A hatch in a motor's connector housing lets the fitter reach the power contacts. This lid closes it. Datum: middle of its seat; x across, y up the slope, z outward.

- Seat: inclined at 42°. The housing's level top meets its upper end, 26.6 mm from the middle, and a back leaning 9° forward meets its lower end, 26.7 mm from the middle. The lid must not stand above the top.
- Hatch: 27 across by 32 along, with a flat gasket round it, 0.8 mm thick when squeezed.
- Two M3 screws at x ±20.5, with 6 mm serrated washers that must bite metal to earth the lid.
- Thick leads bend behind the hatch and need at least 12 mm of free height over its middle.
- Coolant mist and knocks; 3,000 a year, so it should need no machining.

At this volume a die-casting in A380 can come out finished, with the screw holes cored, so nothing is cut afterwards.

The plate is 50 x 49.5 and 2.5 thick, which leaves a gasket land all round the hood's room: over 4 mm inside the screw holes, but only 2.3 at the upper end and 2.5 at the lower. The gasket stops 0.5 mm short of the plate's edge, so it seals on 1.8 and 2.0 of that. A hood 33 wide and 17 high rises from it. With 2.2 mm walls it gives the leads 14.8 mm over the middle, and its room is wider and longer than the hatch, so no edge catches them.

The hood's upper end slopes at 42° to the seat and its lower end at 39°. Mounted, the first lies level with the housing's top and the second follows its leaning back, so the lid adds no height.

The hood's foot has a 1 mm fillet that ends about 0.1 mm from the washers, less than their play. An 8.8 mm flute beside each screw clears it. The sides draft by 2 to 3°. At 0.6° the flutes would drag on the die, so they draft by 2.4°; they are at most 0.4 mm deep and leave 1.8 mm of wall. Straight screw holes would grip their core pins, so these draft by 2° a side, from 3.4 mm under the washer to 3.6 at the seat.

CAD program (build123d, mm):

```python
"""Connector lid. z = 0 is its underside, which lies on the gasket, 0.8 above the housing's seat."""

import math
from build123d import *

CLEAR = {2.5: 2.7, 3: 3.4, 4: 4.5, 5: 5.5, 6: 6.6, 10: 11}
HOUSING_LEAN = 9
HOUSING_BLEND = 1
HOOD_FLUTE_D = 8.8
SLOPE = 42
HOOD_PLATE_L, HOOD_PLATE_W, HOOD_PLATE_T, HOOD_CORNER, HOOD_W, HOOD_H, HOOD_EDGE = 49.5, 50, 2.5, 5, 33, 17, 1.5
HOOD_WALL = 2.2
HOOD_SCREWS = 41
HOOD_SCREW = 3
UP = (Align.CENTER, Align.CENTER, Align.MIN)


def tan(degrees):
    return math.tan(math.radians(degrees))


def outline(points, plane=Plane.XY):
    """A closed outline through (x, y) or (x, y, corner radius)."""
    with BuildSketch() as sketch:
        Polygon(*[p[:2] for p in points], align=None)
        for radius in sorted({p[2] for p in points if len(p) == 3}):
            places = [p[:2] for p in points if p[2:] == (radius,)]
            fillet([v for v in sketch.vertices() if any(math.dist((v.X, v.Y), p) < 1e-6 for p in places)], radius)
    return plane * sketch.sketch


HOOD_HOLES = [(side * HOOD_SCREWS / 2, 0) for side in (1, -1)]


def hood_side(wall, high):
    """The lid from the side: its ends carry on the housing's top and back."""
    slopes = (SLOPE, 90 - HOUSING_LEAN - SLOPE)
    front, back = (HOOD_PLATE_L / 2 + 1 - wall / math.sin(math.radians(a)) for a in slopes)
    return outline([(-back, 0), (front, 0), (front - high / tan(slopes[0]), high), (high / tan(slopes[1]) - back, high)], Plane.YZ)


def hood_block(wall):
    """The lid's hood; with a wall, the room in it."""
    high, half = HOOD_H - wall, HOOD_W / 2 - wall
    with BuildPart() as hood:
        extrude(hood_side(wall, high), half + 1, both=True)
        extrude(outline([(-half, 0), (half, 0), (half - high * tan(2), high), (high * tan(2) - half, high)], Plane.XZ), HOOD_PLATE_L, both=True, mode=Mode.INTERSECT)
        fillet(hood.edges().filter_by(lambda e: e.center().Z > 1 and abs(e.center().X) > 1), HOOD_EDGE)
    return hood.part


with BuildPart() as lid:
    extrude(hood_side(0, HOOD_PLATE_T), HOOD_PLATE_W, both=True)
    add(hood_block(0))
    fillet(lid.edges().filter_by(Axis.Y).filter_by(lambda e: abs(e.center().Z - HOOD_PLATE_T) < 1e-3 and abs(e.center().X) < HOOD_W / 2), HOUSING_BLEND)
    with BuildSketch():
        RectangleRounded(HOOD_PLATE_W, HOOD_PLATE_L, HOOD_CORNER)
    extrude(amount=HOOD_H + 1, taper=3, mode=Mode.INTERSECT)
    with Locations(*[(x, y, HOOD_PLATE_T) for x, y in HOOD_HOLES]):
        Cone(HOOD_FLUTE_D / 2, HOOD_FLUTE_D / 2 + 0.6, HOOD_H - HOOD_PLATE_T, align=UP, mode=Mode.SUBTRACT)  # flutes beside the screw heads
    add(hood_block(HOOD_WALL), mode=Mode.SUBTRACT)
    with Locations(*HOOD_HOLES):
        Cone(CLEAR[HOOD_SCREW] / 2 + HOOD_PLATE_T * tan(2), CLEAR[HOOD_SCREW] / 2, HOOD_PLATE_T, align=UP, mode=Mode.SUBTRACT)  # cored from the seat

result = lid.part
```
